On a line marking robot each spray gun hangs from a square upright, which must slide up and down and also fore and aft along a fixed arm. This part joins the two. Origin: the arm's centreline, at the part's middle.
- Arm: flat steel bar, 10 mm wide and 20 mm high, running fore and aft
- Upright: 16 mm square steel bar, vertical, 42 mm to the left. The gun's tip is up to 206 mm below the arm and must keep its aim.
- Locking: by hand, without tools. An M6 knob comes from above onto the arm, an M8 knob from the front onto the upright.
- Paint hose nut: turns behind the part, 78 mm left, 11 mm radius, and must pass beside it
- A kerb may push the gun with 300 N, 237 mm below the arm
- Paint mist and washing; 80 a year

Two bars cross at right angles without meeting, so I use one solid block with two square-cornered windows. It is 36 × 80 × 36 mm, milled from 6061-T6. Its left face, at 64 mm, stays 3 mm clear of the hose nut.

The windows are broached, because their square corners keep both bars from turning. The arm has 0.4 mm of play and the upright 0.2. Over the 35 mm of height above the lead-in chamfer, 0.2 mm lets the tip move about 1.2 mm, until the knob takes it up.

The upright's window sits 2 mm behind the middle. That leaves 11.9 mm of front wall for the M8 thread, and 7.9 mm at the back. The M6 thread has the 7.8 mm above the arm.

The kerb's push is 71 N m. As a couple over two thirds of the height it presses each end with 3 kN, about 16 MPa on the aluminium. A 1 mm chamfer on the window's four lower edges leads the upright in. It is filed right into the corners: they lie 22.9 mm apart, so a 19 mm countersink would leave them sharp to catch the bar.

The model, in build123d:

```python
"""Cross clamp."""

from build123d import *

ARM_T = 10
ARM_H = 20
CLAMP_L, CLAMP_H, CLAMP_Y, CLAMP_PLAY = 36, 36, (-64, 16), 0.4
UPRIGHT_W = 16
UPRIGHT_PLAY = 0.2
UPRIGHT_Y = 42
UPRIGHT_X = 2  # behind the cross clamp's middle, which leaves its front wall for the knob's thread
UP = (Align.CENTER, Align.CENTER, Align.MIN)
CUT = Mode.SUBTRACT
X = Vector(1, 0, 0)
Z = Vector(0, 0, 1)


def facing(point, way, across=None):
    """A place whose z axis points along way."""
    return Location(Plane(point, x_dir=across, z_dir=way))


def block(xs, ys, zs, mode=Mode.ADD):
    with Locations((sum(xs) / 2, sum(ys) / 2, sum(zs) / 2)):
        Box(abs(xs[1] - xs[0]), abs(ys[1] - ys[0]), abs(zs[1] - zs[0]), mode=mode)


def both(size):
    return (-size / 2, size / 2)


def boss(points, way, d, length, mode=Mode.ADD):
    with Locations(*[facing(point, way) for point in points]):
        Cylinder(d / 2, length, align=UP, mode=mode)


def holes(points, way, d, depth):
    boss(points, way, d, depth, CUT)


LEAD_IN = 1  # chamfer for the upright, filed right into the window's corners

with BuildPart() as clamp:
    block(both(CLAMP_L), CLAMP_Y, both(CLAMP_H))
    chamfer(clamp.edges().filter_by(Axis.Z), 3)
    block(both(CLAMP_L), both(ARM_T + CLAMP_PLAY), both(ARM_H + CLAMP_PLAY), CUT)
    bore = UPRIGHT_W + UPRIGHT_PLAY
    block([x + UPRIGHT_X for x in both(bore)], [y - UPRIGHT_Y for y in both(bore)], both(CLAMP_H), CUT)
    chamfer(clamp.faces().sort_by(Axis.Z)[0].inner_wires()[0].edges(), LEAD_IN)
    holes([(0, 0, 0)], Z, 6, CLAMP_H)  # locks the arm
    holes([(UPRIGHT_X, -UPRIGHT_Y, 0)], -X, 8, CLAMP_L)  # locks the upright from the front, clear of the paint hose

result = clamp.part
```
